A keg coupler's probe slides down to open the keg, carries beer up and switches the gas. Heights are for the raised probe, from the coupler's gasket edge.

- Body: 23 mm bore from z 14 to 56.4, 27 mm below. O-rings, 1.8 mm cord in 26 mm grooves, at z 18.5 and 50.5. Gas port at z 28 to 34.5: shut when raised, open to below z 14 when 10.7 mm lower.
- Lever: two 10 mm studs, tips 17.6 mm apart, at z 74.3; they drive it both ways with 300 N.
- Stop: spiral ring for a 22 mm shaft, 1.2 mm thick, top at z 14.
- Keg seal: 22 mm across, 11 mm hole, 4.5 mm thick, underside at z 6.5.
- Check shuttle: 9 mm, 60° cone, 13.6 mm long, 13.1 mm over fins, lifts 7 mm. Retainer: 15.5 mm over claws, 3 mm high, with a star that reaches 3 mm lower and stops the shuttle.
- Hose nut: G5/8. Beer way: 7 mm bore or more.
- 7 bar; 20,000 a year.

The O-rings need a round, smooth shank, so the probe is turned from stainless 304 bar, with flats and flutes milled afterwards.

The shank is 22.92 mm. A 20 mm waist leads gas from the port, and two flutes, 3 mm wide, bridge the lower ring when the probe is down. The remaining shank keeps the ring in its groove. A 17° lead-in starts the rings gently.

Two flats, 17 mm apart and 10.3 mm high, take the studs with 0.3 mm of play and keep the probe from turning. They cut close to the shuttle's 13.5 mm chamber but leave a 1.75 mm wall.

Beer enters through an 8 mm bore. Side inlets in the 12 mm nose keep it open when its end rests on the valve. Above lie the shuttle's cone seat and a sloped groove from which the retainer can be pulled. The 22 mm foot backs the keg seal across almost its full width.

CAD program (CadQuery, mm):

```python
"""Probe. It goes in from above, so that neither thread nor flats pass the O-rings."""

from math import radians, sin, tan
import cadquery as cq

G58 = 22.91
THREAD_LEAD = 1.4
HINGE_Z = 63.3
BORE_D = 23
SHOULDER_Z = 14
PROBE_TOP, THREAD_Z, SHANK_TOP, SHANK_D, NECK_D, MOUTH_D, FLATS = 100, 92, 85.5, BORE_D - 0.08, 20, 14.5, 17
WAIST_D, WAIST_Z, WAIST_RAMP = 20, (32, 46.5), 3.5  # leads the gas from the port to the flutes, and reaches neither O-ring
FLUTE_Z, FLUTE_W, FLUTE_DEPTH, FLUTE_R = 32.5, 3, 2.5, 21  # gas valve: open when the two flutes bridge the lower O-ring
FOOT_D = 22
STOP_GROOVE_D = 21
STOP_GROOVE_W = 1.3
STOP_RING_T = 1.2
NOSE_Z = 1
NOSE_D = 12
INLET_W = 6
INLET_H = 4
RIDGE_D = 13.6
SEAL_Z = 6.5
SEAL_H = 4.5
BEER_D, SEAT_Z, SEAT_ANGLE, CHAMBER_D = 8, 68, 30, 13.5
RETAINER_Z = 90
RETAINER_H = 3
CLAW_ANGLE = 30
CLAW_GROOVE_D = 15.7
LEVER_ANGLE = 25
STUD_X = 26
STUD_D = 10
SIDE_PLAY = 0.3
STROKE = STUD_X * sin(radians(LEVER_ANGLE))
FLAT_Z, FLAT_H = HINGE_Z + STROKE - SIDE_PLAY / 2, STUD_D + SIDE_PLAY  # raised, the probe hangs on the studs
SEAT_TOP = SEAT_Z + (CHAMBER_D - BEER_D) / 2 / tan(radians(SEAT_ANGLE))
FLUTE_Y = SHANK_D / 2 - FLUTE_DEPTH + FLUTE_W / 2 + FLUTE_R
FOOT_END, STOP_RING_Z = SEAL_Z + SEAL_H, SHOULDER_Z - STOP_RING_T
CLAW_Z, CLAW_FLANK = RETAINER_Z + RETAINER_H / 2, (CLAW_GROOVE_D - MOUTH_D) / 2 / tan(radians(CLAW_ANGLE))
PROBE_SHANK = [  # from the top down to the lead-in for the O-rings
    (G58 / 2 - THREAD_LEAD, PROBE_TOP), (G58 / 2, PROBE_TOP - THREAD_LEAD), (G58 / 2, THREAD_Z), (NECK_D / 2, THREAD_Z - 1.8),
    (NECK_D / 2, SHANK_TOP + 1.5), (SHANK_D / 2, SHANK_TOP), (SHANK_D / 2, WAIST_Z[1]), (WAIST_D / 2, WAIST_Z[1] - WAIST_RAMP),
    (WAIST_D / 2, WAIST_Z[0] + WAIST_RAMP), (SHANK_D / 2, WAIST_Z[0]), (SHANK_D / 2, SHOULDER_Z + 2), (FOOT_D / 2, SHOULDER_Z + 0.5)]
PROBE_FOOT = [(FOOT_D / 2, FOOT_END + 0.3), (FOOT_D / 2 - 0.3, FOOT_END)]
PROBE_NOSE = [(RIDGE_D / 2, SEAL_Z - 0.5), (NOSE_D / 2, SEAL_Z - 2), (NOSE_D / 2, NOSE_Z + 0.8), (NOSE_D / 2 - 0.6, NOSE_Z)]
PROBE_CHAMBER = [  # the mouth, the retainer's step and the shuttle's cone seat
    (MOUTH_D / 2 + 0.4, PROBE_TOP), (MOUTH_D / 2, PROBE_TOP - 0.7), (MOUTH_D / 2, RETAINER_Z), (CHAMBER_D / 2, RETAINER_Z),
    (CHAMBER_D / 2, SEAT_TOP), (BEER_D / 2, SEAT_Z)]
CLAW_GROOVE = [(MOUTH_D / 2, CLAW_Z + 0.2 + CLAW_FLANK), (CLAW_GROOVE_D / 2, CLAW_Z + 0.2), (CLAW_GROOVE_D / 2, CLAW_Z - 0.2),
               (MOUTH_D / 2, CLAW_Z - 0.2 - CLAW_FLANK)]

probe = (
    cq.Workplane("XZ")
    .polyline([(0, PROBE_TOP), *PROBE_SHANK, *PROBE_FOOT, (NOSE_D / 2, FOOT_END), (NOSE_D / 2, SEAL_Z),
               (RIDGE_D / 2, SEAL_Z), *PROBE_NOSE, (0, NOSE_Z)])
    .close()
    .revolve(360, (0, 0), (0, 1))
)
chamber = (
    cq.Workplane("XZ")
    .polyline([(0, PROBE_TOP), *PROBE_CHAMBER, (BEER_D / 2, 0), (0, 0)])
    .close()
    .revolve(360, (0, 0), (0, 1))
)
claw_groove = cq.Workplane("XZ").polyline(CLAW_GROOVE).close().revolve(360, (0, 0), (0, 1))
stop_groove = (
    cq.Workplane("XY", origin=(0, 0, STOP_RING_Z))
    .circle(SHANK_D / 2)
    .circle(STOP_GROOVE_D / 2)
    .extrude(STOP_GROOVE_W)
)
probe = probe.cut(chamber).cut(claw_groove).cut(stop_groove)

# Between the flutes the shank keeps the lower O-ring squeezed in its groove over the whole stroke
flute = (
    cq.Workplane("XY", origin=(0, FLUTE_Y, FLUTE_Z))
    .moveTo(0, SHANK_D / 2 - FLUTE_Y)
    .slot2D(2 * FLUTE_DEPTH, FLUTE_W, 90)
    .revolve(360, (0, 0), (1, 0))
)
probe = probe.cut(flute).cut(flute.mirror("XZ"))

flats = (
    cq.Workplane("XY", origin=(0, 0, FLAT_Z))
    .pushPoints([(0, FLATS), (0, -FLATS)])
    .box(SHANK_D, FLATS, FLAT_H)
)
inlet = (  # beer enters here while the nose holds the keg's valve open
    cq.Workplane("XZ", origin=(0, 0, NOSE_Z))
    .slot2D(2 * INLET_H, INLET_W, 90)
    .extrude(NOSE_D, both=True)
)
result = probe.cut(flats).cut(inlet)
```
